- Job: pressure chamber for a gripper's double-acting piston, 7 bar on either side.
- Datum: centre of the front face, which bolts to the housing; x right, y rearward, z up (mm).
- Housing: M5 threads at x ±19.5, z ±24.5; 4 mm dowel at x 26.5, z −17.
- Rod cover in the front end: flange 53.8 dia × 3, then a 51.45 dia plug to y 12, its last 2.5 reduced to 47. An O-ring round the plug, in a groove from y 5.5 to 8.1, seals it in the cylinder.
- Piston: sealed for a 50 bore, 19 long, front face travelling from y 13 to 28. Its O-ring groove starts 7.4 behind that face, its wear band's groove ends 17.4 behind it. A 34 dia rubber pad stands 1 proud at the rear and must land on a stop.
- Two G1/8 ports on the left, one for each side of the piston.
- 4 mm round magnetic switches on the right, movable along y.
- Quantity: 400 a year, coolant outside.

The switch grooves run the whole length, so an extruded 6063-T6 bar gives them free. It is sawn to 58 mm, bored and anodised. The 65 × 62 mm section leaves room for four long screws outside the bore.

The bore is blind, 48 mm deep, and its 10 mm floor is the piston's stop, so no rear cover or seal is needed.

A port edge would cut the O-ring, so neither port opens where the ring runs. The front one, at y 13, enters a mouth widened to 51.5 mm. A 15° cone brings this back to 50 mm by y 19.3, while the O-ring's groove never comes forward of y 20.4. The rear port, at y 50, breaks into the corner of the floor from y 45.6, just behind the wear band's last position of 45.4.

The ports are also staggered in height, at z 13 and −14.5.

The model, in OpenSCAD:

```openscad
// Cylinder.

$fn = 96;
eps = 0.01;

EDGE = 0.4;  // lead-in of holes, and broken edges
DRILL_POINT = 118;
REAM_STOCK = 0.2;
DOWEL_D = 4;
DOWEL_AT = [26.5, -17];
DOWEL_DEPTH = 5.5;
DOWEL_PILOT = DOWEL_DEPTH + 0.8;
DOWEL_PLAY = 0.1;
CYL_W = 65;
CYL_H = 62;
CYL_L = 58;
CYL_CHAMFER = 7.5;
CYL_R = 3;
BORE = 50;
BORE_L = 48;
// the closing port opens into this wider part, which the piston seal passes without touching
MOUTH_D = 51.5;
MOUTH_L = 16.5;
// angle of the cones that lead the O-rings in, and the length of the first
SEAL_LEAD = 15;
MOUTH_LEAD = 2;
SEAL_SLOPE = tan(SEAL_LEAD);
MOUTH_LEAD_D = MOUTH_D + 2 * MOUTH_LEAD * SEAL_SLOPE;
BORE_START = MOUTH_L + (MOUTH_D - BORE) / 2 / SEAL_SLOPE;
// grooves for 4 mm round cylinder switches
SWITCH_D = 4.2;
SWITCH_MOUTH = 3;
SWITCH_DEPTH = 2.8;
SWITCH_Z = 6;
TIE_X = 19.5;
TIE_Z = 24.5;
TIE_SEAT = 7;
TIE_AT = [for (sx = [-1, 1], sz = [-1, 1]) [sx * TIE_X, sz * TIE_Z]];
M5_HOLE = 5.5;
M5_SEAT_D = 9.5;
PORT_D = 9.728;
PORT_CORE = 8.8;
PORT_THREAD = 8;
PORT_DEPTH = 16;
// y and z on the left side, each in a flat 15 across for its fitting's seal
PORT_OPEN = [50, 13];
PORT_CLOSE = [13, -14.5];
FLANGE_D = 54;
FLANGE_L = 3;

function point_of(d) = d / 2 / tan(DRILL_POINT / 2);

// A cutter turned about Z through points [diameter, z], from its mouth at z = 0 down to the axis.
module turned(outline) {
    mouth = outline[0][0];
    rotate_extrude()
        polygon([
            [0, eps], [mouth / 2, eps],
            for (p = outline) [p[0] / 2, p[1]]
        ]);
}

module dowel_hole(d) {
    pilot = DOWEL_D - REAM_STOCK;
    turned([
        [d + 2 * EDGE, 0], [d, -EDGE], [d, -DOWEL_DEPTH],
        [pilot, -DOWEL_DEPTH], [pilot, -DOWEL_PILOT],
        [0, -DOWEL_PILOT - point_of(pilot)]
    ]);
}

module octagon(w, h, c) {
    upper = [
        [w / 2, h / 2 - c], [w / 2 - c, h / 2],
        [-w / 2 + c, h / 2], [-w / 2, h / 2 - c]
    ];
    polygon(concat(upper, [for (p = upper) -p]));
}

// The extrusion, as [x, z].
module cylinder_section() {
    difference() {
        offset(r = CYL_R) offset(delta = -CYL_R)
            octagon(CYL_W, CYL_H, CYL_CHAMFER);
        for (s = [-1, 1])
            translate([CYL_W / 2 - SWITCH_DEPTH, s * SWITCH_Z]) {
                circle(d = SWITCH_D);
                translate([0, -SWITCH_MOUTH / 2])
                    square([SWITCH_DEPTH + eps, SWITCH_MOUTH]);
            }
    }
}

module bore() {
    turned([
        [FLANGE_D + 2 * EDGE, 0], [FLANGE_D, -EDGE], [FLANGE_D, -FLANGE_L],
        [MOUTH_LEAD_D, -FLANGE_L], [MOUTH_D, -FLANGE_L - MOUTH_LEAD],
        [MOUTH_D, -MOUTH_L], [BORE, -BORE_START], [BORE, -BORE_L], [0, -BORE_L]
    ], $fn = 192);
}

module tie_hole() {
    translate([0, 0, -CYL_L - eps])
        cylinder(d = M5_HOLE, h = CYL_L + 2 * eps);
    translate([0, 0, -TIE_SEAT])
        cylinder(d = M5_SEAT_D, h = TIE_SEAT + eps);
}

module port() {
    turned([
        [PORT_D + EDGE, 0], [PORT_D, -EDGE / 2], [PORT_D, -PORT_THREAD],
        [PORT_CORE, -PORT_THREAD], [PORT_CORE, -PORT_DEPTH], [0, -PORT_DEPTH]
    ]);
}

difference() {
    translate([0, CYL_L, 0]) rotate([90, 0, 0])
        linear_extrude(CYL_L) cylinder_section();

    rotate([90, 0, 0]) bore();

    translate([DOWEL_AT[0], 0, DOWEL_AT[1]]) rotate([90, 0, 0])
        dowel_hole(DOWEL_D + DOWEL_PLAY);

    for (p = TIE_AT)
        translate([p[0], CYL_L, p[1]]) rotate([-90, 0, 0]) tie_hole();

    for (p = [PORT_OPEN, PORT_CLOSE])
        translate([-CYL_W / 2, p[0], p[1]]) rotate([0, -90, 0]) port();
}
```
